A robot's suction frame for glass hangs on an aluminium plate, 400 x 300 x 15 mm, through two upright members. Design this member; we need 2,000 a year, two per frame, all alike.

Datum: the plate's centre. The members stand 170 mm to either side, along the plate's 300 mm height. On the front of each lies a 40 mm square aluminium upright, which runs on to crossbeams 865 mm above and below the centre; these carry 12 of the 16 suction cups. Diagonal struts 30 mm square, 37 degrees from the horizontal, meet the member's outer side 255 mm above and below the centre, flush with its front. All these are joined for good.

One member also carries two hose manifolds on its inner side, 195 mm above and below the centre, each with two M6 x 16 screws 44 mm apart, driven from the member's side into the manifold.

Frame parts and pane ahead of the plate weigh about 103 kg, and an emergency stop multiplies that by 2.5. The whole tool has a tight mass limit.

Mass is short and everything around is welded aluminium, so the post is sawn 6061-T6 box section, 40 x 40 mm. It matches the width of the upright it lies against. The wall is 5 mm, thick enough to weld to the 15 mm plate.

At 570 mm long it reaches 285 mm from the centre each way, past the end of each strut, which stops at 274 mm. The section is extruded box with square corners, 1 mm radius at most. With 10 mm corner radii the strut's front wall would face a gap of 4 to 10 mm and could not be welded there. The square corners add 0.1 kg to each post. An emergency stop puts about 1.3 kN on one post. It bends the post most when it acts square to the pane. Half of it at each outer crossbeam, 715 mm beyond the plate's edge, gives 465 N m. With square corners the post alone then bears 64 MPa (76 MPa with 10 mm radii), against a yield strength of about 105 MPa beside the welds. That holds, and the upright welded to it takes a share.

The manifold screws are short, so they clamp one wall only. Each hole is 6.6 mm in that wall and 11 mm in the opposite one, where head and key pass through. Both posts get the holes, so either fits either side.

The part in FreeCAD (millimetres):

```python
"""Frame post. It stands along z from its lower end, 285 mm below the plate's centre, with the origin on its own axis.
+X is the front; the manifolds lie against the -Y side."""

import FreeCAD as App
import Part
from FreeCAD import Vector

CLEARANCE = {3: 3.4, 4: 4.5, 5: 5.5, 6: 6.6, 8: 9, 10: 11, 12: 13.5, 16: 17.5, 20: 22}
COUNTERBORE = {5: 10, 6: 11, 8: 15, 10: 18, 12: 20, 16: 26, 20: 33}
POST, POST_LENGTH = (40, 40, 5), 570  # a wall thick enough to be welded to the hub plate
CORNER = 1  # largest corner radius: the struts lie flush with the front, and their front walls are welded to the post
MANIFOLDS = (-195, 195)
MANIFOLD_SCREWS = ([(0, -22), (0, 22)], 6)  # points (x, z) and thread size


def clear(bolts, thick, centre=(0, 0)):
    """The plain holes of a bolted joint, from the joint's face outward, with the seats of the heads."""
    points, m = bolts
    holes = []
    for u, v in points:
        x, z = u + centre[0], v + centre[1]
        # the screw passes the -Y wall, its head comes in through the +Y wall
        holes.append(Part.makeCylinder(CLEARANCE[m] / 2, thick / 2, Vector(x, -thick / 2, z), Vector(0, 1, 0)))
        holes.append(Part.makeCylinder(COUNTERBORE[m] / 2, thick / 2, Vector(x, 0, z), Vector(0, 1, 0)))
    return holes


def rounded_bar(width, depth, length):
    bar = Part.makeBox(width, depth, length, Vector(-width / 2, -depth / 2, 0))
    return bar.makeFillet(CORNER, [e for e in bar.Edges if e.BoundBox.ZLength > length / 2])


def box_tube(size, length):
    """Extruded box section with square corners, along z from 0."""
    outside = rounded_bar(size[0], size[1], length)
    inside = rounded_bar(size[0] - 2 * size[2], size[1] - 2 * size[2], length)
    return outside.cut(inside)


piece = box_tube(POST, POST_LENGTH)
for z in MANIFOLDS:
    for hole in clear(MANIFOLD_SCREWS, POST[1], (0, POST_LENGTH / 2 + z)):
        piece = piece.cut(hole)

result = piece
Part.show(result)
```
